Four hundred drones a year need a floor for their 2 kg battery and the power board behind it. Hard landings reach 3 g, which makes 59 N under the battery.

Millimetres, x aft from the nose, y from the centreline:

- Foam ribs support it from below at x 72-84, 154-166, 262-274 and 338-350.
- In front it meets a bulkhead's face at x 43. Behind is another at x 395, with two slots 20.3 wide and 3 high at y ±26.
- Free half width: 35 at x 43, 49 at x 76, 60 from x 170 to 385, 52 from x 388.
- Battery: x 43 to 238, 76 wide, held down by two straps 20 wide that pass under the tray.
- A battery stop is clamped by an M3 screw at x 284, y 0.
- Power board: four M3 standoffs at x 314 and 378, y ±37. Its guard: two M3 screws at x 358, y ±49.

The clamp and guard screws enter nuts with 4.2 barrels. Live terminals stand above.

The tray lies under live terminals and takes the battery's blows, so I want a tough insulator. Polycarbonate sheet 2 mm thick does both, and a steel-rule die cuts outline, slots and holes in one stroke. The ribs carry the weight, with 96 mm between them at most under the battery, so the sheet needs no folds.

The outline follows the room: 64 mm wide at the nose, 110 mm from x 170 on, and narrower again at the rear bulkhead. Two tabs enter the bulkhead's slots.

Strap slots at x 100 and 196 run along the battery's edges, so the straps pull straight down its sides. At least 5 mm of sheet stays outside each slot.

Nut barrels get 4.5 mm holes and the standoffs' studs 3.4 mm. Ten windows of 42 x 24 mm take out about 23 g, and leave a bar down the middle and a strip along each edge.

CAD program (build123d, mm):

```python
"""Battery tray."""

from build123d import *

LEFT, RIGHT = SIDES = (-1, 1)
CUT_PLAY = 0.3  # added to the diameter of the nuts' barrels
M3_CLEAR = 3.4
PLY = 3
FRAME_HALF = 52
TAB = 20
BULKHEAD_X = (395, 556, 706)
TEE_NUT_D = 4.2
GUARD_X = 40
TRAY_EDGE, TRAY_T = [(GUARD_X + PLY, 32), (76, 46), (170, 55), (370, 55), (BULKHEAD_X[0], 48)], 2  # (x, half width)
TRAY_WINDOWS, TRAY_WINDOW = [(x, y) for x in (75, 127, 179, 231, 330) for y in (-16, 16)], (42, 24)
BATTERY = (195, 76, 66)
STRAP_X = (100, 196)
STRAP_W = 20
BATTERY_END = GUARD_X + PLY + BATTERY[0]
STOP_SCREW = 46
POWER_AT = (346, 0)
POWER_HOLES = (64, 74)
HOOD_SCREWS = [(-12, -49), (-12, 49)]


def corners(pitch):
    return [(i * pitch[0] / 2, j * pitch[1] / 2) for i in SIDES for j in SIDES]


x1 = TRAY_EDGE[-1][0]
with BuildPart() as tray:
    with BuildSketch():
        Polygon(*[(x, -y) for x, y in TRAY_EDGE], *TRAY_EDGE[::-1], align=None)
        with Locations(*[(x1, side * FRAME_HALF / 2) for side in SIDES]):
            Rectangle(2 * PLY, TAB)
        with Locations(*[(x, side * (BATTERY[1] / 2 + 1.5)) for x in STRAP_X for side in SIDES]):
            RectangleRounded(STRAP_W + 16, 4, 1, mode=Mode.SUBTRACT)
        with Locations(*TRAY_WINDOWS):
            RectangleRounded(*TRAY_WINDOW, 6, mode=Mode.SUBTRACT)
        with Locations((BATTERY_END + STOP_SCREW, 0), *[(POWER_AT[0] - x, y) for x, y in HOOD_SCREWS]):
            Circle((TEE_NUT_D + CUT_PLAY) / 2, mode=Mode.SUBTRACT)
        with Locations(*[(POWER_AT[0] + x, y) for x, y in corners(POWER_HOLES)]):
            Circle(M3_CLEAR / 2, mode=Mode.SUBTRACT)
    extrude(amount=TRAY_T)

result = tray.part
```
